Background: a cabinet door, hinged at its right side, must stop at 105 degrees before it strains its hinges. A stay inside the cabinet links door and floor.

Requirements:
- One pivot is on the door and one on the cabinet. Both are shoulder screws, 8 mm in diameter, with 4 mm under the head.
- The pivots are 102.4 mm apart with the door shut and 411.6 mm at 105 degrees; the distance grows all the way.
- The stay must stop the door at 105 degrees and must never keep it from shutting.
- A push of 50 N at the door's free edge, 688 mm from the hinge, acts against the stop. The stay's line then passes 139 mm from the hinge axis.
- Dry interior, opened only for service; 2,000 a year.

The pivots' distance changes by 309 mm, so a plain link will not do. A flat strap with an eye on the door and a long slot on the cabinet's screw does it in one piece. The slot's far end, 411.5 mm from the eye, is the stop. Its near end is at 98.4 mm, 4 mm beyond the shut position, so it never holds the door open.

Eye and slot are 8.3 mm wide for the 8 mm shoulders. The strap is 3 mm thick, which leaves 1 mm free under the heads, and 18 mm wide, which leaves 4.85 mm beside the slot. The stop load is 50 x 688 / 139 = 250 N, or 9 MPa in the two strips. S235, laser cut and zinc plated, is ample.

The model, in CadQuery:

```python
"""Door stay. Turns on the door and slides on the body; the end of its slot stops the open door."""

import math

import cadquery as cq

DEPTH = 278
FACE = 300
SHEET = 1.2
THICK = 3
DOOR_IN = FACE - SHEET
PIN_X = 341
PIN_Y = -286.5
DOOR_OPEN = 105
STAY_EYE = 17
STRAP_W = 18
SHOULDER = 8
SHOULDER_PLAY = 0.3
HINGE = cq.Vector(PIN_X, PIN_Y)
STAY_BODY = cq.Vector(PIN_X - 300, STAY_EYE + SHEET - DEPTH)
STAY_DOOR = cq.Vector(PIN_X - 200, STAY_EYE - DOOR_IN)


def stay_reach(angle):
    """Distance between the stay's two pins with the door open by angle."""
    arm = STAY_DOOR - HINGE
    c, s = math.cos(math.radians(angle)), math.sin(math.radians(angle))
    turned = cq.Vector(arm.x * c - arm.y * s, arm.x * s + arm.y * c)
    return (STAY_BODY - HINGE - turned).Length


STAY_SHUT, STAY_OPEN = stay_reach(0), stay_reach(DOOR_OPEN)


def strap(length, width, bore):
    """A flat link along x, with an eye at each end."""
    return (
        cq.Workplane("XY")
        .moveTo(length / 2, 0)
        .slot2D(length + width, width)
        .extrude(THICK)
        .pushPoints([(0, 0), (length, 0)])
        .circle(bore / 2)
        .cutBlind(THICK)
    )


near, far = STAY_SHUT - 4, STAY_OPEN - SHOULDER_PLAY / 2
slot_w = SHOULDER + SHOULDER_PLAY
result = (
    strap(far, STRAP_W, slot_w)
    .moveTo((near + far) / 2, 0)
    .slot2D(far - near + slot_w, slot_w)
    .cutBlind(THICK)
)
```
